A transformer's earth tab has to be fixed to its core permanently, from the front. It is never undone.

Starting at the front, the fastener meets the tab, 2 mm thick with a 6.1 mm hole and flat for 5.5 mm all round the hole's centre. Next comes a toothed washer, 0.7 mm thick with a 6.4 mm bore. Behind it a 6.1 mm hole runs through the core's 65 mm stack of 0.5 mm steel leaves. The steel there is bare.

A weld seam already joins the leaves along the core's nearby side. A second metal path through the whole stack would close a shorted turn with it.

The worst load is a 100 N push on the earth screw. It levers the tab over the washer's edge and pulls along the hole's axis with 100 × 13.2 / 5.5 = 240 N. Resistance from tab to core may be 0.1 Ω at most. The cabinet is dry, at 40 °C. We need 20,000 a year.

Right through the stack, a fastener would close the shorted turn, so this is a drive rivet that holds by its own grip. It is cold headed from C10C, with a straight knurl rolled on the shank. Case hardening lets the knurl bite into the softer tab and leaves, and zinc protects it.

The shank measures 6.2 to 6.3 mm over the crests, for the 6.1 mm holes. A 0.6 mm chamfer brings its tip down to 5 mm, so it starts easily.

It is 16 mm long. After 2 mm of tab and 0.7 mm of washer, 13.3 mm enters the core. That touches about 25 leaves for the earth path but stops far short of the rear. Spread over the gripped surface, the pull is 240 / (π × 6.2 × 12.7) = about 1 MPa. Hold and resistance still need tests.

The domed head is 9.5 mm across, which covers the hole and stays on the tab's flat. It has a 2.8 mm hollow, 4 mm deep.

The model, in build123d:

```python
"""Earth rivet."""

from build123d import *

RIVET_HEAD, RIVET_RIM, RIVET_DOME, RIVET_RING, RING_H, RIVET_H, RIVET_BORE = 9.5, 0.5, 6, 5, 0.4, 1.8, 2.8
RIVET_D, RIVET_L, RIVET_POINT, RIVET_HOLLOW = 6.2, 16, 0.6, 4  # the shank has a straight knurl, DIN 82 RAA 0.5


def rivet_head():
    """From the shank round the dome to the floor of the hollow."""
    rim, ring, floor = (RIVET_HEAD / 2, RIVET_RIM), (RIVET_RING / 2 + 0.2, RIVET_H - RING_H), RIVET_H - RIVET_HOLLOW
    with BuildLine() as head:
        Polyline((RIVET_D / 2, 0), (RIVET_HEAD / 2, 0), rim)
        RadiusArc(rim, ring, -RIVET_DOME)
        Polyline(ring, (RIVET_RING / 2, RIVET_H), (RIVET_BORE / 2, RIVET_H), (RIVET_BORE / 2, floor), (0, floor))
    return head.line


head = rivet_head()
with BuildPart() as rivet:  # a drive rivet in the front leaves only: right through, it would close a shorted turn with the seam
    with BuildSketch(Plane.XZ):  # its hard knurl bites into tab and leaves, and is drawn plain
        with BuildLine():
            add(head)
            Polyline((0, RIVET_H - RIVET_HOLLOW), (0, -RIVET_L), (RIVET_D / 2, -RIVET_L), (RIVET_D / 2, 0))
        make_face()
    revolve(axis=Axis.Z)
    chamfer(rivet.edges().filter_by(GeomType.CIRCLE).sort_by(Axis.Z)[0], RIVET_POINT)

result = rivet.part
```
